Two identical discs roll inside a ring of pins in a robot reducer. Each passes on half of a 2,900 N m peak. Design the disc; 8,000 a year.

- Sixty 5 mm pins on a 175 circle. The disc orbits with a 1.1 mm throw and gives 59:1. Flank play about 0.002.
- Sixteen 12 mm rollers on a 60 mm eccentric run straight in its bore; 34 kN peak.
- Ten 16 mm rollers on a 123 circle, at 11°, 68.5°, 90°, 111.5°, 169° and half a turn on, take the torque out.
- Four posts, 14 wide, pass through on a 138 circle at 40°, 140°, 220° and 320° (end centres ±10°) and must never touch.
- Room is 14 mm high. The second disc is fitted half a turn round.
- Our shop grinds only rounds and flats and mills nothing hardened.

Pins and rollers run directly on the disc, so it is 100Cr6, forged, turned and hardened through. For 59:1 on sixty pins it has 59 lobes. They have 0.002 play on the flank, where they drive, and 0.010 at tip and root, where run-out and warmth need room.

The bore is 84: the 60 mm eccentric plus two 12 mm rollers. The drive holes are 16 + 2 × 1.1 = 18.2. The windows are 17.2 wide, the post plus the orbit plus 0.5 each side. The narrowest web, between a window and a drive hole, is about 4.5 mm. All openings repeat after half a turn, so one piece serves both places.

Thickness is 13.9, for 0.1 of end play. Lobes and holes are milled soft with stock. Finishing them after hardening is beyond our machines and goes to an outside profile or jig grinder, located on the ground bore.

The part in CadQuery (millimetres):

```python
"""Cycloid disc. Lobes, drive holes and bore are finished after the quench. At the reducer's rated 1100 N m, half of it on each disc, 12 to 16 pins carry a disc, at 1260 to 1390 MPa"""

import math
from itertools import accumulate
import cadquery as cq

LEAD = 0.5  # chamfer on pilots, bores and handled edges
BREAK = 0.3  # chamfer on small edges and hole mouths
FLANK_PLAY, TIP_PLAY = 0.002, 0.01  # of a lobe at its longest lever; and at tip and root, for run-out, throw error and warmth
PIN_CIRCLE = 175
RING_PINS = 60
RING_PIN_D = 5
THROW = 1.1
LOBES = RING_PINS - 1
LOBE_SHIFT = (TIP_PLAY - FLANK_PLAY) / (1 - math.sqrt(1 - (2 * THROW * RING_PINS / PIN_CIRCLE) ** 2))
LOBE_CIRCLE = PIN_CIRCLE - 2 * LOBE_SHIFT  # the lobes are generated on a slightly smaller circle,
LOBE_OFFSET = RING_PIN_D / 2 + TIP_PLAY - LOBE_SHIFT  # by a slightly smaller pin
DISC_T = 13.9
DISC_BORE = 84
DRIVE_CIRCLE, DRIVE_ANGLES = 123, (11, 68.5, 90, 111.5, 169, 191, 248.5, 270, 291.5, 349)
DRIVE_ROLLER_D = 16
DRIVE_HOLE_D = DRIVE_ROLLER_D + 2 * THROW
POST_CIRCLE, POST_ANGLES, POST_SCREW_ANGLE = 138, (40, 140, 220, 320), 10
POST_W, POST_ROOM = 14, 0.5
WINDOW_W = POST_W + 2 * (THROW + POST_ROOM)


def polar(radius, angle):
    return radius * math.cos(math.radians(angle)), radius * math.sin(math.radians(angle))


def on_circle(circle, angles):
    """Points on a circle of this diameter."""
    return [polar(circle / 2, angle) for angle in angles]


def evenly(count, first=0):
    """Evenly spaced angles; first is counted in pitches."""
    return [(k + first) * 360 / count for k in range(count)]


DRIVE_POINTS = on_circle(DRIVE_CIRCLE, DRIVE_ANGLES)


def post_outline(width):
    """Four curved slots on the posts' circle."""
    inner, outer = (POST_CIRCLE - width) / 2, (POST_CIRCLE + width) / 2
    slots = cq.Workplane("XY")
    for angle in POST_ANGLES:
        first, last = angle - POST_SCREW_ANGLE, angle + POST_SCREW_ANGLE
        (x0, y0), (x1, y1) = on_circle(POST_CIRCLE, (first, last))
        dx0, dy0 = polar(width / 2, first - 90)
        dx1, dy1 = polar(width / 2, last + 90)
        slots = (
            slots.moveTo(*polar(outer, first))
            .threePointArc(polar(outer, angle), polar(outer, last))
            .threePointArc((x1 + dx1, y1 + dy1), polar(inner, last))
            .threePointArc(polar(inner, angle), polar(inner, first))
            .threePointArc((x0 + dx0, y0 + dy0), polar(outer, first))
            .close()
        )
    return slots


def lobe_point(share, offset):
    """A point on one lobe, from valley (share 0) to valley (1), offset inward from the path of the pins' centres."""
    t = share * 2 * math.pi / LOBES
    centre = cq.Vector(LOBE_CIRCLE / 2 * math.cos(t) - THROW * math.cos(RING_PINS * t), LOBE_CIRCLE / 2 * math.sin(t) - THROW * math.sin(RING_PINS * t))
    outward = cq.Vector(LOBE_CIRCLE / 2 * math.cos(t) - THROW * RING_PINS * math.cos(RING_PINS * t), LOBE_CIRCLE / 2 * math.sin(t) - THROW * RING_PINS * math.sin(RING_PINS * t))
    return centre - outward.normalized() * offset


def lobe_outline(z, inset=0):
    """All lobes at the height z, through points that crowd toward the valleys; each flank is one edge."""
    shares = [(1 - math.cos(math.pi * k / 24)) / 2 for k in range(25)]
    points = [lobe_point(share, LOBE_OFFSET + inset) + cq.Vector(0, 0, z) for share in shares]
    run = [0, *accumulate((lobe_point(b, LOBE_OFFSET) - lobe_point(a, LOBE_OFFSET)).Length for a, b in zip(shares, shares[1:]))]
    tangents = [cq.Vector(-end.y, end.x).normalized() for end in (points[0], points[-1])]
    lobe = cq.Edge.makeSpline(points, tangents=tangents, parameters=run, scale=False)
    flanks = lobe.trim(run[0], run[12]), lobe.trim(run[12], run[-1])
    return cq.Wire.assembleEdges([flank.rotate(cq.Vector(0, 0, 0), cq.Vector(0, 0, 1), angle) for angle in evenly(LOBES) for flank in flanks])


# chamfers lead in between the pins
lobes = cq.Solid.makeLoft([lobe_outline(0, BREAK), lobe_outline(BREAK), lobe_outline(DISC_T - BREAK), lobe_outline(DISC_T, BREAK)], True)

disc = (
    cq.Workplane(obj=lobes)
    .cut(cq.Workplane("XY").circle(DISC_BORE / 2).extrude(DISC_T))
    .cut(cq.Workplane("XY").pushPoints(DRIVE_POINTS).circle(DRIVE_HOLE_D / 2).extrude(DISC_T))
    .cut(post_outline(WINDOW_W).extrude(DISC_T))
)
disc = disc.edges("%CIRCLE").filter(lambda edge: math.isclose(edge.radius(), DISC_BORE / 2)).chamfer(LEAD)

result = disc
```
